A robot arm stands on a 45° steel wedge. The wedge has a flat foot plate, two upright side plates with 174 mm between them, and an arm seat lying on their sloping edges. We need the piece that closes the slope between the side plates and backs the seat.

Measure up the slope from where its plane meets the top of the foot plate. The sloping edges run from 4 to 274 mm. The seat's centre is at 173 mm, midway between the sides.

The seat has a 70 mm hole for the arm's plug. Around it, four M8 threads on a 170 mm circle, at 45° to the slope, will be drilled and tapped right through after everything is joined.

The arm and its load weigh 50 kg and can apply 500 N m in any direction. 100 a year.

This plate ties the two sides together and stops them leaning. I laser-cut it from 8 mm S235, tumble it and weld it in, flush with the sloping edges so that the seat lies on all three.

It is 174 mm wide, to fit between the sides, and runs from 8 to 270 mm up the slope. The lower end is chosen for the angle: at 45°, a plate 8 mm thick that starts 8 mm up just touches the foot plate with its lower corner.

A moment of 500 N m across the wedge becomes 500 / 0.174 = 2.9 kN at each side. Over 262 x 8 mm of edge that is only 1.4 MPa.

The plug's opening is 100 mm, so it stands 15 mm back from the seat's hole all round and never narrows the way. Four 12 mm holes lie under the M8 threads and let drill and tap run out.

CAD program (build123d, mm):

```python
"""Wedge slope."""

from build123d import *

BASE_PCD = 170
PLATE_T = 8
WEDGE_W = 190
OCTAGON_UP = 173
PLUG_HOLE = 70
DOWN = (Align.CENTER, Align.CENTER, Align.MAX)
CUT = Mode.SUBTRACT


def circle_of(pcd, count, z=0, start=0):
    """Places evenly spaced on a pitch circle."""
    return [Rot(0, 0, start + 360 * k / count) * Pos(pcd / 2, 0, z) for k in range(count)]


def block(x, y, z, mode=Mode.ADD):
    """A box between limits; a single number is a width about the middle."""
    spans = [s if isinstance(s, tuple) else (-s / 2, s / 2) for s in (x, y, z)]
    with Locations(tuple(sum(s) / 2 for s in spans)):
        Box(*(abs(b - a) for a, b in spans), mode=mode)


def drilled(places, d, depth):
    """Plain holes down the -z of each place."""
    with Locations(*places):
        Cylinder(d / 2, depth, align=DOWN, mode=CUT)


with BuildPart() as slope:
    block(WEDGE_W - 2 * PLATE_T, (PLATE_T, 270), (-PLATE_T, 0))
    drilled([Pos(0, OCTAGON_UP)], PLUG_HOLE + 30, PLATE_T)
    drilled([Pos(0, OCTAGON_UP) * place for place in circle_of(BASE_PCD, 4, 0, 45)], 12, PLATE_T)

result = slope.part
```
